A 29 mm cable bundle climbs the outer face of a robot's iron arm in a channel 56 mm wide and 52 mm deep. Halfway up, two Ø44 holes in the channel's floor, 180 mm apart along it, open into the hollow arm, and both have to be hidden along with the cables. We want a removable guard there. It sits on a machined face, 119 mm across the channel and 237 mm along it, centred between the two holes. Workpieces knock against it and people lean on it, say with 500 N, in a dusty shop. Make it for 2,000 robots a year, one each.

A flat plate is enough, since the bundle lies well below the face. The two holes span 180 + 44 = 224 mm, so the plate is 230 mm long. Across the channel it is 112 mm, which leaves 28 mm of seat on either side and stays within the machined face.

It is laser-cut from 3 mm mild steel. A 500 N push in the middle bends a strip about 56 mm wide over the 56 mm channel: 7,000 N·mm / 84 mm³ = 83 MPa, well below the 235 MPa at which this steel yields.

Four M6 screws, 88 x 200 mm apart, sit over solid iron beside the channel. The corners are rounded to 12 mm so that they don't catch sleeves or hoses. Powder coating, at 70 µm, finishes it.

The part in build123d (millimetres):

```python
"""Arm cover."""

from collections import namedtuple
from build123d import *

LEAD = 0.8  # lead-in chamfer
Screw = namedtuple("Screw", "pitch core clear head key sink")
METRIC = {3: Screw(0.5, 2.5, 3.4, 5.5, 2.5, 6.5), 4: Screw(0.7, 3.3, 4.5, 7, 3, 8), 5: Screw(0.8, 4.2, 5.5, 8.5, 4, 10), 6: Screw(1, 5, 6.6, 10, 5, 11), 8: Screw(1.25, 6.8, 9, 13, 6, 15),
          10: Screw(1.5, 8.5, 11, 16, 8, 18), 12: Screw(1.75, 10.2, 13.5, 18, 10, 20), 16: Screw(2, 14, 17.5, 24, 14, 26), 20: Screw(2.5, 17.5, 22, 30, 17, 33), 24: Screw(3, 21, 25, 36, 19, 40)}
Bolts = namedtuple("Bolts", "m length grip spots")  # the heads bear at grip above the joint face
Cut = namedtuple("Cut", "kind name on d depth spots above cored")  # a machined feature, from above its plane to depth below it
CENTRE = ((0, 0),)


def corners_of(w, h, corner=0, x=0, y=0):
    return [(x + i * w / 2, y + j * h / 2, corner)[:3 if corner else 2] for i, j in ((-1, -1), (1, -1), (1, 1), (-1, 1))]


def recess(name, on, d, depth, cored=0, above=0, spots=CENTRE):
    return [Cut("recess", name, on, d, depth, spots, above, cored)]


def drilled(name, on, spots, d, depth):
    return [Cut("drill", name, on, d, depth, spots, 0, 0)]


def cleared(name, on, bolts, sunk=0):
    """The clearance holes over a joint face, with their counterbores."""
    top, size = on.offset(bolts.grip), METRIC[bolts.m]
    return (recess(name, top, size.sink, 0, above=sunk, spots=bolts.spots) if sunk else []) + drilled(name, top, bolts.spots, size.clear, bolts.grip)


GROOVE_W = 4
ARM_COVER = (112, 230)
ARM_COVER_T = 3
ARM_COVER_BOLTS = Bolts(6, 12, ARM_COVER_T, corners_of(88, 200))


def chamfered(corners):
    """An outline with its chamfers worked out as corners."""
    out = []
    for before, corner, after in zip([corners[-1], *corners], corners, [*corners[1:], corners[0]]):
        if len(corner) > 2 and corner[2] > 0:
            here = Vector(*corner[:2])
            out += [tuple(here + (Vector(*other[:2]) - here).normalized() * corner[2])[:2] for other in (before, after)]
        else:
            out.append(corner)
    return out


def outline(corners, on=Plane.XY):
    corners = chamfered(corners)
    if sum(a[0] * b[1] - a[1] * b[0] for a, b in zip(corners, corners[1:] + corners[:1])) < 0:
        corners = corners[::-1]
    with BuildSketch(on) as sketch:
        Polygon(*[corner[:2] for corner in corners], align=None)
        for x, y, radius in (corner for corner in corners if len(corner) > 2):
            fillet(sketch.vertices().sort_by_distance((x, y, 0))[0], -radius)
    return sketch.sketch


def discs(d, on=Plane.XY, spots=CENTRE):
    with BuildSketch(on) as sketch:
        with Locations(*spots):
            Circle(d / 2)
    return sketch.sketch


def turned(corners, on=Plane.XY, mode=Mode.ADD):
    """Revolves an outline of (radius, height) corners about the plane's normal."""
    return revolve(outline(corners, Plane(on.origin, x_dir=on.x_dir, z_dir=-on.y_dir)), Axis(on.origin, on.z_dir), mode=mode)


def ring(bore, d, low, high, edge=0):
    return [(r, z, edge) if edge and r else (r, z) for r, z in ((bore / 2, low), (d / 2, low), (d / 2, high), (bore / 2, high))]


def cutters(cut):
    """The room that a machined feature takes."""
    top = cut.on.offset(cut.above)
    if isinstance(cut.d, tuple):
        yield extrude(outline(corners_of(*cut.d), top), -cut.above, mode=Mode.PRIVATE)
    elif cut.kind == "groove":
        yield turned(ring(cut.d - GROOVE_W, cut.d + GROOVE_W, -cut.depth, 0), cut.on, Mode.PRIVATE)
    elif cut.kind in ("seat", "mouth"):
        yield turned([(0, -cut.depth), (cut.d / 2, -cut.depth), (cut.d / 2, -LEAD), (cut.d / 2 + LEAD, 0), (0, 0)], cut.on, Mode.PRIVATE)
    elif cut.kind == "spigot":
        yield turned([(cut.cored / 2, 0), (cut.d / 2, 0), (cut.d / 2, cut.above), (cut.cored / 2 - LEAD, cut.above), (cut.cored / 2, cut.above - LEAD)], cut.on, Mode.PRIVATE)
    elif cut.kind == "back":
        yield turned(ring(cut.cored, cut.d, -cut.depth, 0), cut.on, Mode.PRIVATE)
    else:
        yield extrude(discs(cut.d, top, cut.spots), -cut.above - cut.depth, mode=Mode.PRIVATE)
        if cut.kind == "tap":
            yield extrude(discs(METRIC[cut.d].core, top, cut.spots), -cut.depth - 3 * METRIC[cut.d].pitch, mode=Mode.PRIVATE)


def machine(cuts):
    """Takes the faces, seats and holes of a list off the piece."""
    add([room for cut in cuts for room in cutters(cut)], mode=Mode.SUBTRACT)


with BuildPart() as cover:
    extrude(outline(corners_of(*ARM_COVER, -12)), ARM_COVER_T)
    machine(cleared("screws", Plane.XY, ARM_COVER_BOLTS))

result = cover.part
```
